- The front of a 3 kg household robot rolls on this piece, which trails in a swivelling cup.
- It turns on a fixed steel pin, 3 mm across. Datum: the pin's axis, at the middle of the cup's pocket.
- The floor is 10.5 mm below the axis.
- At the axis the pocket is 21.2 mm wide along the pin. It reaches 11.7 mm ahead, 11.5 mm behind and 11.6 mm above. At the axis its upright corners are rounded with 7.2 mm.
- Worst load: 30 N, the whole robot's weight as it comes down off a sill.
- Speed: 0.27 m/s, over hard floors and rugs, with grit and hair about.
- The cup swivels through any angle under load, and the piece shouldn't scrub or mark the floor.
- Yearly need: 100,000.

A barrel shape answers both the swivel and the pocket. It is 21 mm across in the middle, as the axle's height asks, and 14.2 mm at the edges of its tread. On a hard floor it touches near the middle only, so it scrubs little as the cup turns, and its ends clear the pocket's rounded corners by 0.8 mm while it runs centred.

It is moulded in PA6, which wears well on a steel pin. The bore is 3.2 mm in the middle and opens to 3.4 mm at both ends, so each core pin draws out. It therefore bears on the pin near its middle only. Once it has worn by 0.02 mm there, it bears over 4 mm, and even 30 N is only 30 / (3 × 4) = 2.5 MPa, far below the 40 MPa or so at which moist PA6 yields.

The hub stands 0.8 mm proud at each end and is 20 mm long overall. This small ring has 0.6 mm of play a side, and it alone rubs on the cup. With the roller 0.6 mm to one side, the tread's edge is √(2.8² + 6.4²) = 6.99 mm from the centre of the pocket's rear corner, whose radius is 7.2 mm, so the edge stays 0.2 mm clear. With a hub only 0.5 mm proud it would be √(2.8² + 6.7²) = 7.26 mm from that centre, and the edge would rub there first. A ring-shaped recess from each end takes out thick material and leaves a 2 mm web.

The part in build123d (millimetres):

```python
"""Caster roller. The pin's axis stands upright here, along Z; the origin is at the middle of the pocket."""

from functools import cache
from build123d import *

SIDES = (1, -1)  # the roller's two ends
CASTER_ROLL_R = 10.5
CASTER_ROLL_W = 20
CASTER_AXLE_D = 3


def outline(*corners):
    """A closed outline through (x, y) or (x, y, corner radius)."""
    with BuildSketch() as sketch:
        with BuildLine():
            Polyline(*[c[:2] for c in corners], close=True)
        make_face()
        for x, y, radius in (c for c in corners if len(c) > 2 and c[2]):
            fillet(sketch.vertices().sort_by_distance((x, y, 0))[0], radius)
    return sketch.sketch


def turned(*profile, at=(0, 0)):
    """A profile in (r, z), revolved about an upright axis."""
    with BuildPart() as feature:
        revolve(Plane.XZ * outline(*profile), Axis.Z)
    return Pos(*at) * feature.part


def cut(*features):
    add([solid for feature in features for solid in feature.solids()], mode=Mode.SUBTRACT)


@cache
def make_caster_roller():
    half, r, bore, hub = CASTER_ROLL_W / 2, CASTER_ROLL_R, CASTER_AXLE_D / 2 + 0.1, CASTER_AXLE_D / 2 + 1.2
    edge = half - 0.8  # the tread ends here, so that the hub meets the cup before the tread meets the pocket's corners
    with BuildPart() as roller:
        with BuildSketch(Plane.XZ):
            with BuildLine():
                ThreePointArc((r - 3.4, -edge), (r, 0), (r - 3.4, edge))
                Polyline((r - 3.4, edge), (hub, edge), (hub, half), (bore + 0.1, half), (bore, 0), (bore + 0.1, -half), (hub, -half),
                         (hub, -edge), (r - 3.4, -edge))
            make_face()
        revolve(axis=Axis.Z)
        cut(*[turned((hub + 0.6, side), (5.9, side), (6.1, side * half), (hub + 0.3, side * half)) for side in SIDES])
    return roller.part


result = make_caster_roller()
```
